Design the output shaft of a 3.92 N m robot servo, 2,000 a year. Heights are in mm from the lower bearing's top face. Both bearings are 6 x 13 x 3.5 with 8 mm inner rings; the upper one starts at 10.7, and a 0.2 shim lies on the lower. The shaft is driven at 3.7:1 by a ten-tooth pinion of module 0.5, shifted out by 0.5 module, 11.75 from the axis and toothed from 0.4 to 6.8. Another wheel turns between 6.8 and 10.1 and comes within 3.65 of the axis. Above the housing, from 15.4 up, a standard horn with a socket 4.2 deep fits on a 25-tooth spline, 5.96 outside, with an M3 centre screw. The lower end, 3.6 below the datum, takes a magnet holder's 2.95 stem, 3.5 long. It turns at 65 rpm, greased.

The teeth see 3.92 / 0.00925 = 424 N at stall, about 2,000 MPa on the flanks. That calls for case-hardened 16MnCr5 and a face 6 wide, nearly all that the pinion offers. There are 37 teeth, shifted in by 0.5 module to keep the centres.

Gear and shaft are one piece, turned from both ends, hobbed, hardened and ground on the 6 mm journals. The neck above the gear is 6.9 thick. That gives the upper inner ring a shoulder and still clears the passing wheel by 0.2. The shoulders are 10.4 apart, which leaves 0.1 of end play over the shim.

The spline is smaller than the journal, so the upper bearing slides on over it. Its vees run out on a ramp below the horn, so the shaft needs no groove. Where the horn begins, the section is 5.36 round a 2.5 drilled hole, and torsion is 136 MPa. A 3.0 hole, 4 deep, takes the magnet holder.

CAD program (build123d, mm):

```python
"""Output gear.

It stands on its lower end at z = 0, which is 3.6 below the lower bearing's top face.
The heights among the constants count from the rear of the housing, where that face lies at 19.2.
"""

import functools
import math
from build123d import *

CASE_HEIGHT = 34
LEAD_IN = 0.3
EDGE_BREAK = 0.15
PITCHES = {1.6: 0.35, 2: 0.4, 2.5: 0.45, 3: 0.5}  # ISO metric coarse
TAP_ROOM = 1.6  # pitches of drilled hole under a thread
WELL_FLOOR = 19.2
LOW_ROOF = 29.9
BEARING_BORE = 6
PINION_TEETH, SHIFT, PRESSURE_ANGLE, BACKLASH = 10, 0.5, 20, 0.015
ROOT_LAND, TIP_CUT = 0.45, 0.15  # in modules; the pinions' tips are shortened to a land of 0.4, which bears the hardening
OUTPUT_MODULE = 0.5
OUTPUT_TEETH = 37
OUTPUT_WHEEL = (19.7, 25.7)
END_PLAY = 0.1
SHAFT_END, JOURNAL_TOP, SHAFT_TOP, SHOULDER_D, SHOULDER_FILLET = 15.6, 33.5, 38.8, 6.9, 0.3
SHIM_THICKNESS = 0.2
SPLINE_TEETH = 25
SPLINE_D = 5.96
SPLINE_DEPTH = 0.3
CENTRE_THREAD, CENTRE_THREAD_DEPTH = 3, 3.8  # the thread ends inside the horn
STEM_D = 3
STEM_HOLE_DEPTH = 4
DISC_GAP = 0.6
DISC_COUNTERSINK = 3.3
HORN_UNDERSIDE = CASE_HEIGHT + DISC_GAP
STANDING = (Align.CENTER, Align.CENTER, Align.MIN)
HANGING = (Align.CENTER, Align.CENTER, Align.MAX)


def polar(r, angle, centre=(0, 0)):
    return centre[0] + r * math.cos(math.radians(angle)), centre[1] + r * math.sin(math.radians(angle))


def shift_of(teeth):
    """Pinions are shifted out, and wheels in by as much."""
    return SHIFT if teeth == PINION_TEETH else -SHIFT


def tip_d(module, teeth):
    return module * (teeth + 2 + 2 * shift_of(teeth) - 2 * TIP_CUT * (teeth == PINION_TEETH))


def root_d(module, teeth):
    return module * (teeth - 2.5 + 2 * shift_of(teeth))


LOWER_SHOULDER, UPPER_SHOULDER = WELL_FLOOR + SHIM_THICKNESS, LOW_ROOF - END_PLAY
OUTPUT_STEPS = [(BEARING_BORE, SHAFT_END, LOWER_SHOULDER), (SHOULDER_D, LOWER_SHOULDER, UPPER_SHOULDER), (BEARING_BORE, UPPER_SHOULDER, JOURNAL_TOP),
                (SPLINE_D, JOURNAL_TOP, SHAFT_TOP)]


def half_tooth(module, teeth, r):
    """Half the angle that an involute tooth takes at radius r."""
    angle, pitch_r = math.radians(PRESSURE_ANGLE), module * teeth / 2
    thickness = module * (math.pi / 2 + 2 * shift_of(teeth) * math.tan(angle)) - BACKLASH
    roll = math.acos(min(1, pitch_r * math.cos(angle) / r))
    return math.degrees(thickness / (2 * pitch_r) + math.tan(angle) - angle - math.tan(roll) + roll)


@functools.cache
def gear_outline(module, teeth, beyond=0):
    """Spur teeth, the first on +x; beyond runs them on past the tip circle."""
    root, tip = root_d(module, teeth) / 2, tip_d(module, teeth) / 2 + beyond
    form = max(root + 0.6 * module, module * teeth / 2 * math.cos(math.radians(PRESSURE_ANGLE)))
    flank = [(r, half_tooth(module, teeth, r)) for r in (form + (tip - form) * (k / 4) ** 1.5 for k in range(5))]
    foot, land, toe = flank[0][1], flank[-1][1], (180 - math.degrees(ROOT_LAND)) / teeth
    with BuildSketch() as tooth:
        with BuildLine():
            for side in (-1, 1):
                Spline(*[polar(r, side * half) for r, half in flank])
                Bezier(polar(form, side * foot), polar(root + module / 10, side * foot), polar(root, side * toe))
            CenterArc((0, 0), tip, -land, 2 * land)
            Polyline(polar(root, toe), polar(root - module, 0), polar(root, -toe))
        make_face()
    with BuildSketch() as outline:
        Circle(root)
        with PolarLocations(0, teeth):
            add(tooth.sketch)
    return outline.sketch


def level(height):
    return Plane.XY.offset(height)


def tap_drill(thread):
    return round(thread - PITCHES[thread], 2)


def drilled_depth(thread, depth):
    return round(depth + TAP_ROOM * PITCHES[thread], 1)


def point_length(d):
    return d / 2 / math.tan(math.radians(59))


@functools.cache
def tapped(thread, depth, countersink=0):
    """The room of a blind tapped hole, down from its mouth."""
    drill, drilled = tap_drill(thread), drilled_depth(thread, depth)
    with BuildPart() as hole:
        Cylinder(thread / 2, depth, align=HANGING)
        Cylinder(drill / 2, drilled, align=HANGING)
        with Locations((0, 0, -drilled)):
            Cone(0, drill / 2, point_length(drill), align=HANGING)
        if countersink:
            Cone(0, countersink / 2, countersink / 2, align=HANGING)
    return hole.part


@functools.cache
def seat(d, depth, lead=LEAD_IN):
    """The room of a flat-bottomed bore with a lead-in, down from its mouth."""
    with BuildPart() as bore:
        Cylinder(d / 2, depth, align=HANGING)
        Cone(d / 2, d / 2 + lead, lead, align=HANGING)
    return bore.part


def from_below(places, height):
    """Places for a hole that goes up into a face which looks down."""
    return [Location((x, y, height), (180, 0, 0)) for x, y in places]


def rims(part, height, d):
    """The circular edges of that diameter at that height."""
    return part.edges().filter_by(GeomType.CIRCLE).filter_by(lambda e: abs(e.radius - d / 2) < 1e-4 and abs(e.center().Z - height) < 1e-4)


def stepped(steps, lead):
    """A turned shaft standing on its lower end, with both ends chamfered."""
    foot = steps[0][1]
    with BuildPart() as shaft:
        for d, low, high in steps:
            with Locations((0, 0, low - foot)):
                Cylinder(d / 2, high - low, align=STANDING)
        chamfer(rims(shaft, 0, steps[0][0]) + rims(shaft, steps[-1][2] - foot, steps[-1][0]), lead)
    return shaft.part


def spline_vee():
    """The room of the vee on +x. Under the horn it runs out on a ramp, so that the shaft needs no groove."""
    root, depth, run_out = SPLINE_D / 2 - SPLINE_DEPTH, 1.1 * SPLINE_DEPTH, Vector(SPLINE_DEPTH, 0, JOURNAL_TOP - HORN_UNDERSIDE)
    with BuildPart() as vee:
        with BuildSketch() as section:
            Polygon((root, 0), (root + depth, -depth), (root + depth, depth), align=None)
        extrude(section.sketch, SHAFT_TOP - HORN_UNDERSIDE)
        extrude(section.sketch, run_out.length, dir=run_out)
    return vee.part


with BuildPart() as shaft:
    add(stepped(OUTPUT_STEPS, LEAD_IN))
    fillet(rims(shaft, UPPER_SHOULDER - SHAFT_END, BEARING_BORE), EDGE_BREAK)
    extrude(level(OUTPUT_WHEEL[0] - SHAFT_END) * gear_outline(OUTPUT_MODULE, OUTPUT_TEETH), OUTPUT_WHEEL[1] - OUTPUT_WHEEL[0])
    fillet(rims(shaft, OUTPUT_WHEEL[1] - SHAFT_END, SHOULDER_D), SHOULDER_FILLET)
    vee = spline_vee()
    with Locations((0, 0, HORN_UNDERSIDE - SHAFT_END)), PolarLocations(0, SPLINE_TEETH):
        add(vee, mode=Mode.SUBTRACT)
    with Locations((0, 0, SHAFT_TOP - SHAFT_END)):
        add(tapped(CENTRE_THREAD, CENTRE_THREAD_DEPTH, DISC_COUNTERSINK), mode=Mode.SUBTRACT)
    with Locations(*from_below([(0, 0)], 0)):
        add(seat(STEM_D, STEM_HOLE_DEPTH), mode=Mode.SUBTRACT)

result = shaft.part
```
